Inside each lamp housing of a pendant, the lampholder hangs from a central threaded tube, and wires have to get out sideways between the two. Design the link. Heights are from the top of the nut on the holder.

- The holder's hollow M10 × 1 nipple reaches up to 8 mm.
- The central M10 × 1 tube comes down to 23 mm on the same axis.
- The housing closes at 34 mm; a 4 mm locknut and a 1 mm washer must fit beneath that.
- Screw heads stand 26 mm from the axis, and the link is screwed in past them.

It also carries the earth connection, an M4 screw put in from below. Shade, holder and bulb pull with 46 N in the load test, and screwing in a bulb twists with 2 N·m. It is hidden, warm and dry. Three per pendant, so 4,500 a year.

An open C lets the wires out on three sides, where a closed cage would have to be threaded. I bend it from flat mild steel, 18 × 4 mm, with 4 mm inside radii, and zinc-plate it.

It is 29 mm high, all that the nut and washer leave. Both legs are tapped M10 × 1 on the axis; 4 mm of thickness gives four threads. Between the ends of the two nipples, 15 mm stays open for the wires.

The lower leg runs out to 23 mm and has an M4 hole at 18 mm for the earth. The upper leg stops at 9 mm. The furthest corner swings at 24.7 mm, inside the screw heads at 26 mm.

The bulb's twist goes through the back as torsion: 2,000 N·mm / (0.29 × 18 × 4²) = 24 MPa. The hanging load bends it with 46 N × 13 mm / 48 mm³ = 12 MPa.

The model, in OpenSCAD:

```openscad
// Hickey.

$fn = 96;

M10 = 10;
STRAP_T = 4;  // thickness
STRAP_R = 4;  // inside bend radius
HICKEY_H = 29;
HICKEY_W = 18;
HICKEY_BACK = 15;
HICKEY_TOE = 23;
HICKEY_EARTH = 18;

bend = STRAP_R + STRAP_T;
eps = 0.01;

// points of a quarter bend about c, from angle a to angle b
function arc(c, r, a, b, n = $fn / 4) =
    [for (i = [0:n]) let (t = a + (b - a) * i / n) c + r * [cos(t), sin(t)]];

module strap() {
    lower = [-HICKEY_BACK + bend, bend];
    upper = [-HICKEY_BACK + bend, HICKEY_H - bend];

    rotate([90, 0, 0])
        linear_extrude(HICKEY_W, center = true)
            polygon(concat(
                // outside of the strap
                [[HICKEY_TOE, 0]],
                arc(lower, bend, 270, 180),
                arc(upper, bend, 180, 90),
                [[HICKEY_W / 2, HICKEY_H]],
                // and back along the inside
                [[HICKEY_W / 2, HICKEY_H - STRAP_T]],
                arc(upper, STRAP_R, 90, 180),
                arc(lower, STRAP_R, 180, 270),
                [[HICKEY_TOE, STRAP_T]]
            ));
}

module hickey() {
    difference() {
        strap();

        translate([0, 0, -eps])
            cylinder(h = HICKEY_H + 2 * eps, d = M10);  // M10 x 1

        translate([HICKEY_EARTH, 0, -eps])
            cylinder(h = HICKEY_H + 2 * eps, d = 4);  // M4, earth
    }
}

hickey();
```
